- Main part of a guide carriage: carries a machine table on two rows of 6.35 mm balls. 20,000 a year, at low cost.
- Datum: rail centre (x), rail foot (y).
- Rail 28 x 26 mm. Ball rows at x ±15, y 16, touching at 45 degrees above and below.
- Balls return through 9 mm tubes at x ±8.84, y 32.91, with 8.9 mm spigots at their ends.
- Table at y 42: flange 90 wide, one side the reference; four M10 on 72 x 52 mm, also passing M8 screws from below.
- End caps: M3 screws at (±24.5, 32.5) and (±24.8, 11.2); 2.8 mm pins, 2.5 long, at (±26.3, 16.5).
- A seal under each leg reaches x 20.7 and y 9.9.
- Load 40 kN down, up or sideways. Damp air.
- At most 93 mm long; at least 5 mm above the rail's foot.

Ball contact in damp air asks for a stainless steel that hardens fully, so 440C. Bar stock would lose almost half its weight as chips; I forge the blank, mill it soft, harden it and grind it. The legs slope about 10 degrees for the die.

At 80.6 mm length, I count 11 carrying balls a row: 40,000 / (22 x sin 45°) = 2,570 N each. The raceways are Gothic arches of 3.3 mm radius, with a relief at the apex for the wheel. Their ends fall away by 0.03 mm before a bell mouth, so balls load gradually.

The 9.1 mm return bores leave 1.9 mm above the channel, the most stressed wall. The flange is 10 mm thick. Below each M10 thread a 17 mm scallop, 14 mm at its foot, passes the 13 mm head of an M8 screw. Three raised lands limit grinding on top. A rebate under each leg seats the seal with 0.1 mm play.

The part in FreeCAD (millimetres):

```python
"""Body."""

import math
import FreeCAD as App
import Part
from FreeCAD import Vector

BALL_D = 6.35  # for preload the balls are chosen a few microns larger
ROW_X, ROW_Y = 15, 16  # loaded row
ARCH_R, CONTACT = 3.3, 45  # Gothic arch of the raceway
RELIEF_W, RELIEF_X = 1.2, 18.7  # wheel relief at the arch's apex
CROWN, CROWN_L = 0.03, BALL_D  # each raceway falls away toward its ends, so that a ball takes its load gradually
MOUTH_D, MOUTH_L = 7, 1.5  # bell mouth before the crown
TURN_R = 9
TURN_LEAN = 20
TURN = App.Placement(Vector(ROW_X, ROW_Y, 0), App.Rotation(Vector(0, 0, 1), TURN_LEAN)) * App.Placement(Vector(0, TURN_R, 0), App.Rotation())
RETURN_X, RETURN_Y, _ = TURN.multVec(Vector(0, TURN_R, 0))
HEIGHT, WIDTH, BODY_L = 42, 90, 80.6
FLANGE_Y, FLANGE_CHAMFER, ROOT_R = 32, 1.5, 2
LEG_TOP_X, LEG_X, LEG_Y, LEG_CHAMFER = 38, 34, 8, 2
LAND_X, OUTER_LAND_X, LAND_H = 7, 21, 0.6
CHANNEL_X, CHANNEL_Y = 15, 26.5
END_CHAMFER = 0.4
FIT_CHAMFER = 0.25  # on pins and spigots, and on their holes
MOUNT_D, MOUNT_ACROSS, MOUNT_ALONG, MOUNT_SINK = 10, 72, 52, 11
SCALLOP_D, SCALLOP_FOOT_D, SCALLOP_Y = 17, 14, 10.4  # each scallop narrows at its foot, which passes the head of an ISO 4762 M8
BORE_D = 9.1  # return bores
SCREW_D = 3
THREAD_DEPTH = 9
SEAL_SCREW = (24.5, 32.5)
CAP_SCREW = (24.8, 11.2)
PIN, PIN_HOLE, PIN_DEPTH = (26.3, 16.5), 3, 3.5
STRIP_W = 3
STRIP_T = 1.5
WEB_T = 1
PAD_X0, PAD_Y0 = 17.7, 7.4  # pad of the seal under the leg, caught in the end caps
PAD_X1, PAD_Y1 = PAD_X0 + STRIP_W, PAD_Y0 + STRIP_T + WEB_T
PAD_PLAY = 0.1
REBATE_X, REBATE_Y, REBATE_R = PAD_X1 + PAD_PLAY, PAD_Y1 + PAD_PLAY, 0.5  # its seat in the body
ORIGIN, UP_Y, UP_Z = Vector(0, 0, 0), Vector(0, 1, 0), Vector(0, 0, 1)


def arch_centre(flank):
    """Centre of the right raceway's upper (1) or lower (-1) flank."""
    shift, angle = ARCH_R - BALL_D / 2, math.radians(CONTACT)
    return ROW_X - shift * math.cos(angle), ROW_Y - flank * shift * math.sin(angle)


def body_blank():
    upper, lower = [Part.makeCylinder(ARCH_R, BODY_L, Vector(*arch_centre(flank), -BODY_L / 2)) for flank in (1, -1)]
    relief = Part.makeBox(ARCH_R, RELIEF_W, BODY_L, Vector(RELIEF_X - ARCH_R, ROW_Y - RELIEF_W / 2, -BODY_L / 2))
    arch = upper.common(lower).fuse(relief)

    right = [(CHANNEL_X, CHANNEL_Y), (CHANNEL_X, REBATE_Y), (REBATE_X, REBATE_Y), (REBATE_X, LEG_Y),
             (LEG_X - LEG_CHAMFER, LEG_Y), (LEG_X, LEG_Y + LEG_CHAMFER), (LEG_TOP_X, FLANGE_Y), (WIDTH / 2, FLANGE_Y),
             (WIDTH / 2, HEIGHT - FLANGE_CHAMFER), (WIDTH / 2 - FLANGE_CHAMFER, HEIGHT), (OUTER_LAND_X, HEIGHT),
             (OUTER_LAND_X - LAND_H, HEIGHT - LAND_H), (LAND_X + LAND_H, HEIGHT - LAND_H), (LAND_X, HEIGHT)]
    outline = right + [(-x, y) for x, y in reversed(right)]
    points = [Vector(x, y, -BODY_L / 2) for x, y in outline]
    blank = Part.Face(Part.makePolygon(points + points[:1])).extrude(Vector(0, 0, BODY_L))
    for x, y, radius in ((LEG_TOP_X, FLANGE_Y, ROOT_R), (CHANNEL_X, CHANNEL_Y, ROOT_R), (REBATE_X, REBATE_Y, REBATE_R)):
        corners = [e for e in blank.Edges
                   if abs(abs(e.CenterOfMass.x) - x) < 0.01 and abs(e.CenterOfMass.y - y) < 0.01]
        blank = blank.makeFillet(radius, corners)
    return blank.cut(arch).cut(arch.rotated(ORIGIN, UP_Y, 180))


def raceway_entry():
    """Radius about the ball row, and z: the crown, begun a quarter early in free air, and the bell mouth."""
    ball, knee = BALL_D / 2, BODY_L / 2 - MOUTH_L
    return [(ball - CROWN / 4, knee - 1.25 * CROWN_L), (ball + CROWN, knee), (MOUTH_D / 2, BODY_L / 2)]


def end_hole(x, y, d, depth):
    return Part.makeCylinder(d / 2, depth, Vector(x, y, BODY_L / 2 - depth))


def end_sink(x, y, d):
    """90 degree countersink for a hole in the end face."""
    radius = d / 2 + FIT_CHAMFER
    return Part.makeCone(radius, 0, radius, Vector(x, y, BODY_L / 2), -UP_Z)


profile = raceway_entry()

# scallop, centred on x = z = 0
r = SCALLOP_D / 2
slot = Part.Wire([
    Part.LineSegment(Vector(-r, FLANGE_Y, r), Vector(r, FLANGE_Y, r)).toShape(),
    Part.Arc(Vector(r, FLANGE_Y, r), Vector(2 * r, FLANGE_Y, 0), Vector(r, FLANGE_Y, -r)).toShape(),
    Part.LineSegment(Vector(r, FLANGE_Y, -r), Vector(-r, FLANGE_Y, -r)).toShape(),
    Part.Arc(Vector(-r, FLANGE_Y, -r), Vector(-2 * r, FLANGE_Y, 0), Vector(-r, FLANGE_Y, r)).toShape(),
])
scallop = Part.Face(slot).extrude(Vector(0, SCALLOP_Y - FLANGE_Y, 0))
scallop = scallop.makeFillet(ROOT_R, [e for e in scallop.Edges if e.CenterOfMass.y > FLANGE_Y - 0.01])

body = body_blank()
body = body.makeChamfer(END_CHAMFER, [e for e in body.Edges if e.BoundBox.ZLength < 1])

# return bores, from end to end
for side in (1, -1):
    body = body.cut(Part.makeCylinder(BORE_D / 2, BODY_L, Vector(side * RETURN_X, RETURN_Y, -BODY_L / 2)))

# raceway entries and holes of one end
end_cutters = []
for side in (1, -1):
    for (r0, z0), (r1, z1) in zip(profile, profile[1:]):
        end_cutters.append(Part.makeCone(r0, r1, z1 - z0, Vector(side * ROW_X, ROW_Y, z0)))
    end_cutters.append(end_sink(side * RETURN_X, RETURN_Y, BORE_D))
    end_cutters.append(end_hole(side * PIN[0], PIN[1], PIN_HOLE, PIN_DEPTH))
    end_cutters.append(end_sink(side * PIN[0], PIN[1], PIN_HOLE))
    for x, y in (SEAL_SCREW, CAP_SCREW):
        end_cutters.append(end_hole(side * x, y, SCREW_D, THREAD_DEPTH))
for turn in (0, 180):
    for cutter in end_cutters:
        body = body.cut(cutter.rotated(ORIGIN, UP_Y, turn))

# mounting holes and their scallops
foot_h = (SCALLOP_D - SCALLOP_FOOT_D) / 2
for side in (1, -1):
    for z in (-MOUNT_ALONG / 2, MOUNT_ALONG / 2):
        x = side * MOUNT_ACROSS / 2
        body = body.cut(Part.makeCylinder(MOUNT_D / 2, HEIGHT, Vector(x, 0, z), UP_Y))
        body = body.cut(Part.makeCone(MOUNT_SINK / 2, 0, MOUNT_SINK / 2, Vector(x, HEIGHT, z), -UP_Y))
        body = body.cut(scallop.translated(Vector(side * (MOUNT_ACROSS + SCALLOP_D) / 2, 0, z)))
        body = body.cut(Part.makeCone(SCALLOP_FOOT_D / 2, SCALLOP_D / 2, foot_h, Vector(x, SCALLOP_Y - foot_h, z), UP_Y))
        body = body.cut(Part.makeCylinder(SCALLOP_FOOT_D / 2, SCALLOP_Y, Vector(x, 0, z), UP_Y))

result = body
Part.show(result)
```
